Dirt that a pool robot has sucked into its filter must not fall back out when the pump stops. Water enters the filter through a port in an upright plate, 170 wide and 34 high, at 7.8 L/s. On the filter's side of the plate, three barbed pegs with 4 mm necks stand 7 above the port's top edge, in the middle and 70 to either side. The necks leave 1.5 mm between barb and plate. Above and below each neck the mould leaves an opening through the plate, 2.4 wide, that reaches 4.2 from the peg's middle; dirt must not get back through these either. A lip round the plate leaves 111 either side of the middle and 8.6 above the pegs. Whatever closes the port has to open with the flow and shut on its own, hundreds of times a season, with leaves and grit about. It must be replaceable by hand. We'll use 6,000 a year, plus spares.

The simplest thing that opens with the flow and falls shut is a hanging sheet of rubber. EPDM stands up to chlorine. At 1.5 mm it fills the pegs' necks and still bends easily: the water passes the port at about 1.35 m/s, which presses on the sheet with some 5 N, far more than its weight in water.

It is 178 × 51 mm with rounded corners, so it laps the port by 4 mm at both sides and below. That lap is what it seals on.

Three 3.8 mm holes go over the barbs and grip the 4 mm necks. The rubber stretches over by hand, so a worn flap is changed without tools. The holes sit 6 mm below the top edge, which leaves 4 mm of rubber above them and covers the openings at the pegs with 1.8 mm to spare. Flat and of one thickness, it comes straight from a cutting die.

The part in build123d (millimetres):

```python
"""Flap, drawn flat: the origin is the middle peg's hole, y points up the plate and z toward it.
FLAP_Z (the pegs) and the last two figures of PORT (its lower and upper edge) are heights above the ground the robot stands on."""

from build123d import *

CUT = Mode.SUBTRACT
FLAP_PEGS, FLAP_HOLE, FLAP_THICK, FLAP_Z, PORT = (-70, 0, 70), 3.8, 1.5, 207, (85, 166, 200)

half, low, high = PORT
with BuildPart() as flap:
    with BuildSketch():
        with Locations((0, (low - 4 + FLAP_Z + 6) / 2 - FLAP_Z)):
            RectangleRounded(2 * half + 8, FLAP_Z + 6 - low + 4, 4)
        with Locations([(x, 0) for x in FLAP_PEGS]):
            Circle(FLAP_HOLE / 2, mode=CUT)
    extrude(amount=FLAP_THICK)

result = flap.part
```
